Halfway along the pearly grip of an opera-glass handle, a 10 mm gap separates two rows of cladding strips. This part fills the gap on the 10 mm metal tube and carries the handle's ornament, in a traditional leaf and bead style that suits evening wear. The strips on both sides have an outside diameter of 12.5 mm, and their ends should look finished. The hand closes over it, so it must not scratch, and when the handle folds the nearest metal is 9.4 mm from the tube's axis. It bears no load beyond the grip of the hand. We make 400 a year in lots of 100, which won't pay for a die.

Without a die the ornament has to be cut, so I shape it for a lathe and a small milling cutter. The blank is turned from C360 brass, 10 mm long, with a 10.1 mm bore that leaves room for cement.

Turning gives the relief: four raised lines for beads and two rounded ridges for leaves, 13.6 mm across at the highest. The ends stand 0.1 mm above the strips, so the joint looks framed.

The ground round the leaves is cut as curved slots 1 mm wide, which a 1 mm cutter can follow. There are eight leaves in each row. The slots go down to a flat 5.7 mm from the axis and leave at least 0.65 mm over the bore. V-notches part each line into 48 beads, six to a leaf, so one eight-step indexing serves the whole pattern. The leaf ridges are rounded for the hand. The slots and notches are cut after that rounding, though, and the cutters leave their edges sharp enough to scratch. So I have each lot tumbled in fine media, before the bands are cemented on, until all outside edges are rounded by 0.1 mm; the leaves are 0.4 mm wide at their narrowest and can spare it. The model shows the band before tumbling.

The model, in CadQuery:

```python
"""Band, drawn before tumbling, which rounds all its outside edges by 0.1 mm."""

import math

import cadquery as cq

CEMENT = 0.05            # bond line
GRIP_D = 12.5
BAND_D, BAND_L, BEAD_LINES, BEADS, BEAD_H = 13.6, 10, (-4.65, -1.15, 1.15, 4.65), 48, 0.3
LEAVES, LEAF_ROW, LEAF_FLOOR, LEAF_CUT = 8, 2.9, 5.7, 1
SCROLLS = [[(-2.4, -0.8), (-1.5, -0.5), (-1, 0.1)], [(-1, 0.1), (-0.7, 0.15), (-0.4, 0.05)],
           [(2.4, 0.8), (1.5, 0.6), (1, -0.1)]]
CORE_D = 10


def band_section():
    """From the middle outward: a plain fillet, a beaded line, a row of leaves, a beaded line."""
    r, ground, bead, bore, inner, outer = BAND_D / 2, GRIP_D / 2, GRIP_D / 2 + BEAD_H, CORE_D / 2 + CEMENT, *BEAD_LINES[2:]
    half = [(bead - 0.1, inner - 0.65), (ground, inner - 0.45), (bead, inner - 0.15), (bead, inner + 0.15), (ground, inner + 0.45),
            (r, LEAF_ROW - 0.7), (r, LEAF_ROW + 0.7),
            (ground, outer - 0.45), (bead, outer - 0.15), (bead, outer + 0.15), (bead - 0.2, BAND_L / 2), (bore, BAND_L / 2)]
    return half + [(x, -z) for x, z in reversed(half)]


def bead_notches():
    """Roots of the notches that part the beads beside one leaf."""
    count = BEADS // LEAVES
    root = GRIP_D / 2 + 0.05
    angles = [math.radians((k - (count - 1) / 2) * 360 / BEADS) for k in range(count)]
    return [(root * math.cos(a), root * math.sin(a)) for a in angles]


ground = cq.Workplane("XY")
for row in (-LEAF_ROW, LEAF_ROW):
    for start, middle, end in SCROLLS:
        scroll = (
            cq.Workplane("YZ", origin=(LEAF_FLOOR, 0, row))
            .moveTo(*start)
            .threePointArc(middle, end)
            .offset2D(LEAF_CUT / 2)
            .extrude(2)
        )
        ground = ground.union(scroll)
for z in BEAD_LINES:
    notches = cq.Workplane("XY", origin=(0, 0, z))
    for x, y in bead_notches():
        notches = notches.polyline([(x, y), (x + 0.4, y - 0.4), (x + 0.4, y + 0.4)]).close()
    ground = ground.union(notches.extrude(0.44, both=True))

piece = (
    cq.Workplane("XZ")
    .polyline(band_section())
    .close()
    .revolve(360, (0, 0), (0, 1))
    .edges(cq.selectors.RadiusNthSelector(-1))
    .fillet(0.8)
)
for k in range(LEAVES):
    piece = piece.cut(ground.rotate((0, 0, 0), (0, 0, 1), k * 360 / LEAVES))

result = piece
```
